A spraying drone's rectangular frame needs a member across its front and another across its rear. Measure from the member's middle: x along it, z up.

- Corner blocks meet it at x = ±122. Each has a spigot 20.7 wide, 41.7 high and 32 long that points inward, to be joined with epoxy and M5 screws. The spigot is tapped from above and below, 9 and 23 from its shoulder.
- A battery socket or a cover sits on top at z = 25, with M4 screws at x = ±45.
- An equipment tray hangs at z = -25, with M4 screws at x = -72, 0 and 72.
- At the rear, the battery slides past 31 from the centre line.
- Rotor lift bends it with 270 N m.
- Outdoors, with pesticide and fertiliser.
- 800 a year.

Hollow ends must slip over the spigots, and top and bottom need enough metal for threads. That points to a box section. I extrude it in 6061-T6, saw it to 244 mm, and drill and tap it in a jig.

Outside it is 25 × 50 mm. The cavity is 21 × 42 mm, which leaves 0.15 mm of epoxy all round the spigot. The side walls are 2 mm. The flanges are 4 mm, because they do the bending work and carry the M4 threads.

Each end has two countersunk holes above and two below, so the screws' cones centre the joint and their heads lie flush. These holes make the weakest section, about 3,700 mm³. There 270 N m gives 73 MPa even if the spigot carries nothing, against roughly 240 MPa yield. The long edges are bevelled 2 mm. Black anodising protects the beam against the chemicals.

The part in CadQuery (millimetres):

```python
"""Cross beam."""

import cadquery as cq

CLEAR = {3: 3.4, 4: 4.5, 5: 5.5, 6: 6.6}
COUNTERSINK = 11.4
BEAM_W, BEAM_H, BEAM_WEB, BEAM_FLANGE, BEAM_EDGE = 25, 50, 2, 4, 2  # walls
CROSS_END = 122
SPIGOT_SCREWS = (9, 23)  # from the beam's end
SOCKET_EARS = (-45, 45)
TRAY_SCREWS = (-72, 0, 72)


def beam_ends(end):
    return [s * (end - back) for s in (1, -1) for back in SPIGOT_SCREWS]


def sunk_holes(beam, points):
    """Countersunk screw holes in both flanges of a beam."""
    for flange in (">Z", "<Z"):
        beam = (
            beam.faces(flange)
            .workplane(origin=(0, 0, 0))
            .pushPoints(points)
            .cskHole(CLEAR[5], COUNTERSINK, 90, depth=BEAM_FLANGE)
        )
    return beam


beam = (
    cq.Workplane("XY")
    .box(2 * CROSS_END, BEAM_W, BEAM_H)
    .edges("|X")
    .chamfer(BEAM_EDGE)
    .cut(cq.Workplane("XY").box(2 * CROSS_END, BEAM_W - 2 * BEAM_WEB, BEAM_H - 2 * BEAM_FLANGE))
)
beam = sunk_holes(beam, [(x, 0) for x in beam_ends(CROSS_END)])
beam = (
    beam.faces(">Z")
    .workplane(origin=(0, 0, 0))
    .pushPoints([(x, 0) for x in SOCKET_EARS])
    .hole(4, BEAM_FLANGE)
    .faces("<Z")
    .workplane(origin=(0, 0, 0))
    .pushPoints([(x, 0) for x in TRAY_SCREWS])
    .hole(4, BEAM_FLANGE)
)

result = beam
```
